- Seals the joint between a robot vacuum's dust bin and its suction duct.
- Datum: x from the robot's centre plane, z from the floor.
- Both openings: x 3 to 57, z 31 to 51, corners of 2 mm.
- The faces are parallel, 2 mm apart, and lean 0.6° from upright, so that the gap widens as the bin rises.
- Duct's face: x -1.5 to 61.5, z 15 to 57, its upright edges rounded to 3 mm. The seal stays on the duct.
- The owner lifts the bin straight up and out every few weeks, by hand. The seal must not drag it back or catch.
- Suction inside: 2 kPa. Dry, filtered air.
- 30,000 a year.

With only 2 kPa to hold and a bin that slides past, soft foam does the job, die cut from sheet and glued to the duct. A moulded lip would need a tool and could fold as the bin goes in.

The foam is 3 mm thick in a gap of 2 mm, so it is pressed by a third. The ring is 3.2 mm wide round a 54 × 20 mm opening, about 500 mm². At an assumed 10 kPa for soft foam it pushes on the bin with 5 N at most, so it drags only lightly as the bin rises. The lean eases this a little, by 0.1 mm of gap for every 10 mm of lift.

With square edges on the bin's opening the seal can still catch. When the bin slides, its opening passes the ring's upper side, and the foam there springs up to 1 mm into it, in the way of these edges. The bin's designer is therefore asked for a chamfer of 1.2 mm on the opening's upper and lower edges, on the side toward the duct, running out round the corners. The foam then meets a slope, and the ring still bears on 2 mm beside it. The opening's sides stay square, as they only slide along the foam. The chamfer belongs to the bin, so the model below doesn't show it.

At the sides the ring reaches 1.7 mm onto the duct's rounded edges. There the gap grows to about 2.5 mm, which 3 mm of foam still fills. A wider ring would hang in the air at its edge. The hole matches the openings, so no foam stands in the flow.

CAD program (CadQuery, mm):

```python
"""Duct seal, drawn on the duct's face: x runs opposite to the brief's, y is the height above the duct's foot (z 15 in the brief), and z points toward the bin."""

import cadquery as cq

BELLY_Z = 10
FLOOR_Z = BELLY_Z + 3
BIN_OUTLET = (3, 57, 31, 51)
SEAL_T = 3
SEAL_GAP = 2
DUCT_FOOT_Z = FLOOR_Z + SEAL_GAP


def duct_mouth(grow=0):
    x0, x1, z0, z1 = BIN_OUTLET
    return (
        cq.Workplane("XY")
        .center(-(x0 + x1) / 2, (z0 + z1) / 2 - DUCT_FOOT_Z)
        .rect(x1 - x0 + 2 * grow, z1 - z0 + 2 * grow)
        .extrude(SEAL_T)
        .edges("|Z")
        .fillet(2 + grow)
    )


outer = duct_mouth(3.2)
inner = duct_mouth()

result = outer.cut(inner)
```
